- Links a crankpin to a plunger in an oil-splashed pump; three a pump, 9,000 a year.
- Datum: the crankpin's centre. Wrist pin 48 mm away, parallel.
- Crankpin: 26 mm nominal, 25.95 mm actual, with 16 mm of straight length between fillets. The crankshaft is in one piece and goes in after the rods.
- A separate cap closes the far half of the big end. Two M5 × 20 screws, 18.5 mm either side of the datum, hold it; their heads seat 8 mm behind the datum. Hollow dowels, 7 mm across and 6 long, surround the screws at the joint.
- Wrist pin: 12 mm, in a plunger fork 14.4 mm wide whose floor is 11 mm beyond the pin.
- Load: 5.0 kN push at 1,763 rpm, with only a light pull on the return.

Nearly all the load is push, so a die-cast aluminium A380 rod can run directly on both pins without bushes. The small end is the hardest worked: 5.0 kN over 12 × 14 mm is 30 MPa. The shank, about 13 × 7 mm, sees 55 MPa.

The big end is split through the crankpin's centre, 15.5 mm wide with 0.25 mm of play to each fillet. Rod and cap are bored while bolted together and stay a pair, since neither half alone gives a round 26 mm hole. The small end is 14 mm wide and about 19.5 mm across, which clears the fork's floor. A 2.5 mm hole through its sides lets splashed oil reach the pin.

Draft of 2 to 3 degrees runs both ways from the middle plane. The lugs leave only 1.2 mm round the dowels at their thinnest; I accept that, because the dowels only locate the cap.

The part in OpenSCAD (millimetres):

```openscad
// Connecting rod.

$fn = 96;
eps = 0.01;

ROD_L = 48;
CRANKPIN = 26;
CRANKPIN_W = 20;
PIN_FILLET = 2;
WRIST = 12;
FORK = 14.4;
ROD_SCREW = 18.5;

STOCK = 0.8;  // on die-cast faces that are machined
ROD_W = CRANKPIN_W - 2 * PIN_FILLET - 0.5;
SMALL_END_W = FORK - 0.4;
CAP_SEAT = 8;
ROD_DOWEL = [7, 6];

SCREWS = [-ROD_SCREW, ROD_SCREW];

module boss(radius, length, draft) {
    cylinder(h = length, r1 = radius, r2 = radius - length * tan(draft));
}

module pad(at, w, h, radius, length, draft) {
    translate(at)
        hull()
            for (x = [-1, 1], y = [-1, 1])
                translate([x * (w / 2 - radius), y * (h / 2 - radius), 0])
                    boss(radius, length, draft);
}

// A quarter of a big end as cast; it is split so that the crankshaft can go in straight.
module big_end() {
    radius = CRANKPIN / 2 + 5;
    intersection() {
        boss(radius, ROD_W / 2, 2, $fn = 192);
        translate([-STOCK, -radius - 1, -1])
            cube([radius + STOCK + 1, 2 * radius + 2, ROD_W / 2 + 2]);
    }
    length = CAP_SEAT + 2 * STOCK + 4;
    for (y = SCREWS)
        pad([length / 2 - STOCK, y], length, 10.6, 1, 4.7, 2);
}

module half_casting() {
    big_end();
    // small end
    translate([ROD_L, 0, 0])
        boss((WRIST + 7.5) / 2, SMALL_END_W / 2, 3);
    // web
    pad([(ROD_L + CRANKPIN / 2 + 2) / 2, 0], ROD_L - CRANKPIN / 2 - 2, 13, 1, 3.5, 3);
}

module rod_casting() {
    half_casting();
    mirror([0, 0, 1]) half_casting();
}

module big_end_bore() {
    cylinder(h = 2 * ROD_W, d = CRANKPIN, center = true, $fn = 192);
}

module small_end_bore() {
    translate([ROD_L, 0, 0])
        cylinder(h = 2 * FORK, d = WRIST + 0.04, center = true);  // 30 MPa at 5.0 kN
}

module small_end_oil() {
    translate([ROD_L, 0, 0])
        rotate([90, 0, 0])
            cylinder(h = 2 * 11, d = 2.5, center = true);
}

module split_face() {
    translate([-3, 0, 0]) cube([6, 54, 20], center = true);
}

// Holes at the cap screws, from the split face into the rod.
module screw_holes(d, depth) {
    for (y = SCREWS)
        translate([-eps, y, 0])
            rotate([0, 90, 0])
                cylinder(h = depth + eps, d = d);
}

module dowels() {
    screw_holes(ROD_DOWEL[0], ROD_DOWEL[1] / 2 + 0.3);
}

module threads() {
    screw_holes(5, 15);
}

module rod() {
    difference() {
        rod_casting();
        split_face();
        dowels();
        threads();
        small_end_oil();
        big_end_bore();
        small_end_bore();
    }
}

rod();
```
